This is the body of a 310 mm linear axis, bolted to a machine bed in a dry hall and holding guide and screw bearings in line under up to 1,800 N in a crash; 1,200 are needed a year. With z from the bed, y from the centre plane and the tail end at x −30, it takes a 24 mm wide guide rail from x −4 to 456 (M4 every 40 mm from x 6), a tail block at x −30 to −11 (M4 at x −17, y ±18.5) and a bearing housing at x 449 to 525 (M4 at x 467 and 501, y ±18.5; 4 mm dowels at x 463 and 517), both 47 wide and all three standing at z 8. A 46 mm wide carriage runs inside and reaches outward above z 41, M3 screws hold end plates at x −30 and 607 and a sensor rail on the +y flank, which also takes the body's M4 earth screw at x 585, z 35, and the bed takes M4 from above or M5 from below, in rows 37 mm apart at 125 pitch, with 5 mm dowels 250 apart.

Everything stands in one line over 637 mm, so a channel profile suits: 764 m a year carries an extrusion die. In 6063-T6 it is 65 wide and 40 high, which stays 1 mm under the carriage's arms, and its 50 mm opening clears the 46 mm core by 2 mm a side.

The walls are 7.5 mm thick where the end plates' M3 screws enter, and 5 mm between. The floor is 9 mm thick and is milled down to 8 only at the seats. One shoulder of the rail's groove is the datum; the other side has 0.3 mm of play, so the rail is pushed against one face. Seats and the housing's dowel holes are cut in one set-up, which keeps rail and housing in line.

M4 threads get 8 mm of floor, and the screws enter 6 mm of it, 1.5 times their diameter. For the bed there are eight counterbored M4 holes, ten M5 threads from below and two dowel holes, all clear of the rail.

CAD program (build123d, mm):

```python
"""Base."""

from build123d import *

PITCH = {2.5: 0.45, 3: 0.5, 4: 0.7, 5: 0.8}
CLEAR = {2.5: 2.7, 3: 3.4, 4: 4.5}
RUN_OUT = 2  # pitches that a blind hole is drilled past its thread
REAM_STOCK, REAM_ROOM = 0.2, 0.7  # a dowel hole is drilled so much smaller and deeper
EDGE = 0.3
DIE_R = 0.5  # corners of the extrusions
BASE_X, BASE_L, BASE_W, BASE_H = -30, 637, 65, 40  # x of the tail end, length, width, height
OPENING = 50
BEVEL_W, BEVEL_H = 3, 1.2  # outer edge of each wall
FLOOR_Z, SEAT_Z = 9, 8  # floor as extruded, and its milled seats
WALL, WALL_Z = 5, (15, 30)  # the walls are thinner between these heights
MOUNT_Y, MOUNT_PITCH = 18.5, 125  # two rows of fixing holes in the floor, beside the rail
MOUNT_BOLTS = [(25 + k * MOUNT_PITCH, y) for k in range(4) for y in (-MOUNT_Y, MOUNT_Y)]  # for M4 cap screws from above, with the cover off
MOUNT_THREADS = [(55 + k * MOUNT_PITCH, y) for k in range(5) for y in (-MOUNT_Y, MOUNT_Y)]  # M5, for screws from below that enter 9 at most
MOUNT_DOWELS = [(90 + k * MOUNT_PITCH, -MOUNT_Y) for k in (0, 2)]  # H7, parallel to the rail's shoulder
MOUNT_SINK, MOUNT_DOWEL_D = 4, 5
SEAT_W, SEAT_R = 48, 10  # seats of housing and tail block
SIDE_PLAY = 0.3  # opposite a datum shoulder
PLATE_SCREWS = [(y, z) for y in (-28.75, 28.75) for z in (12, 34.5)]  # in both ends
PLATE_THREAD = 8.5
SPARE_HOLES = [(288, 17), (460, 11), (552, 35)]  # M3 in the near wall: x, z
EARTH_X, EARTH_Z = 585, 35  # the body's own earth screw, outside on the far wall
DOWEL_D = 4
DOWEL_IN = 5
RAIL_X = -4
RAIL_L = 460
RAIL_W = 24
RAIL_PITCH = 40
RAIL_HOLES = 12
CBORE = {3: 6, 4: 8}
HOUSING_X = 449
HOUSING_L = 76
FOOT_Y = 18.5
HOUSING_FEET = [(x, y) for x in (18, 52) for y in (-FOOT_Y, FOOT_Y)]
HOUSING_DOWELS = [(14, 0), (68, 0)]
TAIL_X = BASE_X
TAIL_L = 19
TAIL_FEET = [(13, -FOOT_Y), (13, FOOT_Y)]
MOTOR_X = HOUSING_X + HOUSING_L
REAR_X = BASE_X + BASE_L
DUCT_X = 5
DUCT_SCREWS = (25, 225, 425)
DUCT_SCREW_Z = 13
HIGH = (Align.CENTER, Align.CENTER, Align.MAX)
TO_X, TO_MINUS_X, TO_Y, TO_MINUS_Y, DOWN = (0, 90, 0), (0, -90, 0), (-90, 0, 0), (90, 0, 0), (180, 0, 0)  # turns that point z that way


def both_sides(half):
    """A closed outline from its half at +y."""
    return [*half, *[(-y, z) for y, z in reversed(half)]]


def bore(d, depth, lead_in=0.0):
    """Cuts a flat-ended hole down from each current location."""
    Cylinder(d / 2, depth, align=HIGH, mode=Mode.SUBTRACT)
    if lead_in:
        Cone(d / 2, d / 2 + lead_in, lead_in, align=HIGH, mode=Mode.SUBTRACT)


def tapped(d, depth):
    """Cuts a blind thread, and the core hole under it."""
    bore(d, depth)
    bore(d - PITCH[d], depth + RUN_OUT * PITCH[d])


def reamed(d, depth):
    """Cuts a blind dowel hole, and the pilot hole under it."""
    bore(d, depth, EDGE)
    bore(d - REAM_STOCK, depth + REAM_ROOM)


def base_section(stock=0.0):
    """stock lies on the underside, which is milled."""
    side, inner, thin = BASE_W / 2, OPENING / 2, BASE_W / 2 - WALL
    low, high = WALL_Z
    with BuildSketch() as section:
        Polygon(*both_sides([(side - DIE_R - stock, -stock), (side, DIE_R), (side, BASE_H - BEVEL_H), (side - BEVEL_W, BASE_H), (inner, BASE_H), (inner, high + thin - inner),
                             (thin, high), (thin, low), (inner, low - thin + inner), (inner, FLOOR_Z)]), align=None)
        fillet([v for v in section.vertices() if v.Y > DIE_R], DIE_R)
    return section.sketch


RAIL_SCREWS = [RAIL_X + RAIL_L / 2 + (k - (RAIL_HOLES - 1) / 2) * RAIL_PITCH for k in range(RAIL_HOLES)]
FEET = [(TAIL_X + x, y) for x, y in TAIL_FEET] + [(HOUSING_X + x, y) for x, y in HOUSING_FEET]
DOWELS = [(HOUSING_X + x, y) for x, y in HOUSING_DOWELS]
TAIL_SEAT_END = TAIL_X + TAIL_L + SEAT_R
HOUSING_SEAT = (HOUSING_X - SEAT_R, MOTOR_X + SEAT_R)

with BuildPart() as base:
    extrude(Plane.YZ.offset(BASE_X) * base_section(), amount=BASE_L)
    with BuildSketch(Plane.XY.offset(SEAT_Z)):  # seats of tail block, rail and housing
        with Locations((BASE_X, 0)):
            RectangleRounded(2 * (TAIL_SEAT_END - BASE_X), SEAT_W, SEAT_R)
        with Locations((sum(HOUSING_SEAT) / 2, 0)):
            RectangleRounded(HOUSING_SEAT[1] - HOUSING_SEAT[0], SEAT_W, SEAT_R)
        with Locations((RAIL_X, -RAIL_W / 2)):  # the near shoulder is the rail's datum
            Rectangle(RAIL_L, RAIL_W + SIDE_PLAY, align=(Align.MIN, Align.MIN))
    extrude(amount=2 * (FLOOR_Z - SEAT_Z), mode=Mode.SUBTRACT)
    with Locations(*[(x, y, FLOOR_Z) for x, y in [*[(x, 0) for x in RAIL_SCREWS], *FEET]]):
        bore(4, FLOOR_Z)
    with Locations(*[(x, y, FLOOR_Z) for x, y in MOUNT_BOLTS]):
        CounterBoreHole(CLEAR[4] / 2, CBORE[4] / 2, MOUNT_SINK)
    with Locations(*[(x, y, FLOOR_Z) for x, y in MOUNT_THREADS]):
        bore(5, FLOOR_Z)
    with Locations(*[Location((x, y, 0), DOWN) for x, y in MOUNT_DOWELS]):
        bore(MOUNT_DOWEL_D, FLOOR_Z, EDGE)
    with Locations(*[(x, y, SEAT_Z) for x, y in DOWELS]):
        reamed(DOWEL_D, DOWEL_IN)
    with Locations(*[Location((x, y, z), way) for x, way in ((BASE_X, TO_MINUS_X), (REAR_X, TO_X)) for y, z in PLATE_SCREWS]):
        tapped(3, PLATE_THREAD)
    with Locations(*[Location((x, -BASE_W / 2, z), TO_MINUS_Y) for x, z in SPARE_HOLES], *[Location((DUCT_X + x, BASE_W / 2, DUCT_SCREW_Z), TO_Y) for x in DUCT_SCREWS]):
        bore(3, (BASE_W - OPENING) / 2)
    with Locations(Location((EARTH_X, BASE_W / 2, EARTH_Z), TO_Y)):
        bore(4, (BASE_W - OPENING) / 2)

result = base.part
```
